- One of two arms that push a window sash open. It also carries the other arm's pivot.
- Datum: hub axis at (0, 0), underside at z 0, y pointing outdoors.
- Hub turns on a hardened journal, 10.85 mm in diameter. A gear rim turns above it at z 3.1.
- Pivot rivet at (−26.6, 8.7), 7 mm tail; elbow rivet at (−161.5, 39), 4.5 mm tail. Both stand up from the top face.
- The underside slides on lands, so nothing may stand out below.
- The frame's outer face is at y 12 beyond x −77. The arm can turn up to 6° towards it.
- Worst loads: 3.5 kN at hub and pivot; 0.9 kN at the elbow, which bends the arm by 39 N m at the pivot.
- Rain outside, grease at the hub.
- 100,000 a year.

The gear rim above and the lands below leave 3.1 mm, so the arm is a flat 3 mm plate. It is blanked from 42CrMo4, tempered to 38 HRC, tumbled and painted.

The hub hole is reamed to 11 mm. At full load it bears 3.5 kN / (10.85 × 3) = 108 MPa on a hardened journal, where soft plate would wear faster.

In plan the arm is cranked. It leaves the hub outwards, then runs along the frame. Turned by the full 6°, its edge still clears the frame's face by more than 2 mm.

The width follows the bending: about 26 mm at the pivot, where 39 N m gives some 120 MPa, and 13 mm round the elbow.

Both rivet holes are countersunk from below, to 9 and 6 mm, so the tails end flush and nothing stands out below.

The part in FreeCAD (millimetres):

```python
"""Carrier arm."""

import math

import FreeCAD as App
import Part
from FreeCAD import Vector

MODULE = 2
SUN_TEETH = 9
PLANET_TEETH = 19
HUB_HOLE = 11
CENTRES = MODULE * (SUN_TEETH + PLANET_TEETH) / 2
ARM_T = 3
CARRIER = [(12, -12.5, 10), (10, 9.5, 9), (-14, 13, 10), (-43.5, 48.4, 17), (-92, 47.3, 10), (-98, 46.1, 10),
           (-168, 45.3, 6.3), (-168, 32.4, 6.2), (-148, 30.5, 50), (-50.5, 28.7, 5), (-37, -3.5, 10)]  # corners (x, y, radius), from the hub out to the elbow and back
CARRIER_ELBOW = (-161.5, 39)
CARRIER_PIVOT = (CENTRES * math.cos(math.radians(162)), CENTRES * math.sin(math.radians(162)))
PIVOT = (10, 7, 9)
ELBOW = (6, 4.5, 6)


def outline(corners):
    points = [Vector(x, y, 0) for x, y, _ in corners]
    arcs = []
    for i, (_, _, radius) in enumerate(corners):
        point = points[i]
        back = (points[i - 1] - point).normalize()
        ahead = (points((i + 1) % len(points)) if callable(points) else points[(i + 1) % len(points)]) - point
        ahead.normalize()
        half = back.getAngle(ahead) / 2
        length = radius / math.tan(half)
        middle = (back + ahead).normalize() * (radius / math.sin(half) - radius)
        arcs.append((point + back * length, point + middle, point + ahead * length))
    edges = []
    for i, (start, middle, end) in enumerate(arcs):
        edges.append(Part.LineSegment(arcs[i - 1][2], start).toShape())
        edges.append(Part.Arc(start, middle, end).toShape())
    return Part.Face(Part.Wire(edges))


arm = outline(CARRIER).extrude(Vector(0, 0, ARM_T))
arm = arm.cut(Part.makeCylinder(HUB_HOLE / 2, ARM_T))

# The countersunk holes for the rivets' tails, sunk from z = 0
for (x, y), (_, hole, sink) in ((CARRIER_PIVOT, PIVOT), (CARRIER_ELBOW, ELBOW)):
    centre = Vector(x, y, 0)
    arm = arm.cut(Part.makeCylinder(hole / 2, ARM_T, centre))
    arm = arm.cut(Part.makeCone(sink / 2, hole / 2, (sink - hole) / 2, centre))

result = arm
Part.show(result)
```
